- Inner half of a ridge piece in a pyramid puzzle. It travels with either of two face layers and must stay captive.
- Datum: puzzle's middle; +z out through the ridge, x along it.
- Towards ±y: two sprung centres. Sides 3.4 mm from the middle, on planes with normals 35.3° above horizontal; undersides on a 20 mm sphere. Within it their stems reach parallel planes 0.6 mm beyond the middle.
- Towards ±x: two corners. Sides 3.6 mm out, normals 35.3° below horizontal. Their feet, tops on a 20 mm sphere, pass under this piece and reach 0.2 mm beyond the middle.
- Below: a fixed core of 16 mm radius, with sprung balls.
- Above: a 1.6 mm roof shell, faces 22 mm from the middle, with 2 mm pegs at x = ±13 down to z = 23.
- Load: 100 N across the ridge. Greased.
- Quantity: 300,000 a year.

To stay captive, the piece needs something under the centres. Its foot fills the shell between radii 20 and 16.5 mm, so it is 3.5 mm thick and clears the core by 0.5 mm. Two wings reach 3.6 mm under the centres and stop 0.4 mm short of the stems' planes.

At the ends the body is hollowed to 20.2 mm radius instead, so the corners' feet pass beneath with 0.2 mm to spare. Foot corners of 3.5 mm radius and 1 mm lips lead the pieces in when a layer is not quite in line.

It is injection moulded in ABS, with two slides that draw from over the wings. The inside is hollow down into the foot, with walls of about 1.6 mm, but 3 mm over the wings. Two 4.5 mm bosses up to z = 28 take 5 mm of each peg.

Prising across the ridge is the weak case, and it sets the walls over the wings. 100 N on the ridge puts about 100 N on one wing. At 1.6 mm, like the other walls, a wall 20 mm long would have that load 3.1 mm from its middle: 310 N·mm on 8.5 mm³, or 36 MPa. ABS yields at about 40 MPa, and a sharp root to the wing would raise the stress further. Such a piece would hold an estimated 40 to 70 N, short of the 100 N asked.

So both walls are 3 mm thick, grown inward from sole to rim, and the roots of the wings have a 1 mm radius, which clears the centres' 1 mm lips. The radius stops 1 mm short of the wings' ends, clear of their rounded top edges. The same load then puts 380 N·mm on 30 mm³, or 13 MPa. In proportion the estimate rises to between 110 and 200 N, before the radius is counted.

CAD program (FreeCAD, mm):

```python
"""Edge body. The wings of its foot lie under two centres, and its ends cover the feet of two corners."""

import FreeCAD as App
import Part
from FreeCAD import Vector
from math import asin, degrees, radians, sin, sqrt, tan

FACE = 22  # middle to face
CUT = 3.5  # middle to each cut
GAP = 0.2  # running gap between pieces
RIDGE_R = 1.8
UPRIGHT_R = 2.5  # where two cuts cross; it pushes a layer that is a little out of line into place
WALL, INSIDE_R, DRAFT = 1.6, 0.6, 0.5
WING_WALL = 3  # the walls over the wings, which bend when the ridge is prised
TRACK_R = 20  # top of the feet; the springs press the centres on it, and the edges clear it by the gap
STEP = -0.6  # middle to each cut inside the track
FOOT, FLANK, LOBE_R = 3.5, 0.4, 3.5  # a foot's thickness, the relief of its flanks and the lead-in at its corners
ROOT_R, LIP_R = 1, 1  # roots of the wings, and the lips of the track
TOE_R = 0.4
GATE_FLAT = 0.3  # sets the gate's scar back from what slides past it
PEG_GRIP, PEG_PLAY = 5, 0.2  # cemented caps
EDGE_PEG_D, EDGE_PEG_X, EDGE_BOSS_D, EDGE_BOSS_TOP, EDGE_HOLE_END = 2, 13, 4.5, 28, 19
UNDERSIDE = TRACK_R + GAP
SOLE = TRACK_R - FOOT
RIDGE_LEAN = asin(1 / sqrt(3))  # of the cuts and faces to the upright
BLANK = 400
PEGS = [(-EDGE_PEG_X, 0), (EDGE_PEG_X, 0)]
X, Y, Z = Vector(1, 0, 0), Vector(0, 1, 0), Vector(0, 0, 1)


def prism(along, distance, base):
    """A triangular prism whose two slopes pass the middle at a distance, from its ridge to the height of its base."""
    apex = distance / sin(RIDGE_LEAN)
    half = abs(base - apex) * tan(RIDGE_LEAN)
    across = Z.cross(along)
    start = along * (-BLANK / 2)
    ridge = start + Z * apex
    left = start + across * half + Z * base
    right = start - across * half + Z * base
    return Part.Face(Part.makePolygon([ridge, left, right, ridge])).extrude(along * BLANK)


def sphere(radius):
    """A sphere round the middle, its seam turned to the underside, clear of the piece."""
    return Part.makeSphere(radius).rotated(Vector(), Y, 90)


def on_sphere(part, radius):
    """The edges round a spherical face."""

    def on_rim(edge):
        first, last = edge.ParameterRange
        points = [edge.valueAt(t) for t in (first, (first + last) / 2, last)]
        return all(abs(p.Length - radius) < 0.01 for p in points)

    return [e for e in part.Edges if not e.Degenerated and on_rim(e)]


def pins(d, z0, z1):
    """Drafted bosses or holes at the pegs: d across at z0, wider toward z1."""
    height = abs(z1 - z0)
    way = Vector(0, 0, 1 if z1 > z0 else -1)
    end_r = d / 2 + height * tan(radians(DRAFT))
    return Part.makeCompound([Part.makeCone(d / 2, end_r, height, Vector(x, y, z0), way) for x, y in PEGS])


def sector(cut, inset, radius, extra=0):
    """The wedge that the cuts leave for a piece, its edges rounded. Extra sets it in further towards the centres."""
    wedge = prism(X, cut + inset + extra, BLANK / 2).common(prism(Y, inset - cut, BLANK / 2))
    return wedge.makeFillet(radius, [e for e in wedge.Edges if e.BoundBox.ZMin < BLANK / 2 - 1])


def sockets(peg_d, boss_top, hole_end):
    """The holes in the bosses, with room for cement round the pegs."""
    narrowing = 2 * (boss_top - PEG_GRIP - hole_end) * tan(radians(DRAFT))
    return pins(peg_d + PEG_PLAY - narrowing, hole_end, boss_top)


# the sliding sides of the piece
sides = sector(CUT, GAP / 2, UPRIGHT_R)

# the inside of the roof shell, on which the body ends
outside = prism(X, FACE - WALL, -BLANK / 2)
top_edge = max(outside.Edges, key=lambda e: e.CenterOfMass.z)
outside = outside.makeFillet(max(RIDGE_R - WALL, INSIDE_R), [top_edge])

# Inside the track each cut steps over past the middle, so that the piece reaches under its neighbours.
lobes = sector(STEP, FLANK, LOBE_R)
foot = lobes.common(sphere(TRACK_R))
foot = foot.makeFillet(TOE_R, on_sphere(foot, TRACK_R))

# The hollow root of one wing, turned round the axis of its cut. It sinks 0.05 into side and foot, so that it joins them
# cleanly, and ends short of the flanks.
sunk = ROOT_R - 0.05
rise = CUT + GAP / 2 - sunk
reach = sqrt((TRACK_R + sunk) ** 2 - rise**2)
under = 1 - ROOT_R / (TRACK_R + sunk)
side_end = Vector(reach, 0, rise + ROOT_R)
hollow = Vector(reach - ROOT_R * sqrt(0.5), 0, rise + ROOT_R * sqrt(0.5))
foot_end = Vector(reach * under, 0, rise * under)
inner = Vector(TRACK_R - ROOT_R, 0, CUT + ROOT_R)
profile = Part.Wire([
    Part.Arc(side_end, hollow, foot_end).toShape(),
    Part.LineSegment(foot_end, inner).toShape(),
    Part.LineSegment(inner, side_end).toShape(),
])
root = (
    Part.Face(profile)
    .revolve(Vector(), Z, 360)
    .rotated(Vector(), X, 90 - degrees(RIDGE_LEAN))
    .common(prism(Y, FLANK - STEP + ROOT_R, BLANK / 2))
)

neck = sides.common(lobes).common(sphere(UNDERSIDE + WALL))

floor = (
    sphere(UNDERSIDE + WALL)
    .cut(sector(STEP, FLANK + WALL, INSIDE_R))
    .fuse(sphere(SOLE + WALL))
)

room = (
    sector(CUT, GAP / 2 + WALL, INSIDE_R, WING_WALL - WALL)
    .cut(floor)
    .cut(pins(EDGE_BOSS_D, EDGE_BOSS_TOP, 0))
)

body = sides.common(outside).cut(sphere(UNDERSIDE))
body = body.makeFillet(LIP_R, on_sphere(body, UNDERSIDE))
body = (
    body.fuse(neck)
    .fuse(foot)
    .fuse(root)
    .fuse(root.rotated(Vector(), Z, 180))
    .removeSplitter()
    .cut(sphere(SOLE))
    .cut(room)
    .cut(sockets(EDGE_PEG_D, EDGE_BOSS_TOP, EDGE_HOLE_END))
)

back = body.optimalBoundingBox(False, False).YMax - GATE_FLAT
result = body.cut(Part.makeBox(BLANK, BLANK, BLANK, Vector(-BLANK / 2, back, -BLANK / 2))).removeSplitter()
Part.show(result)
```
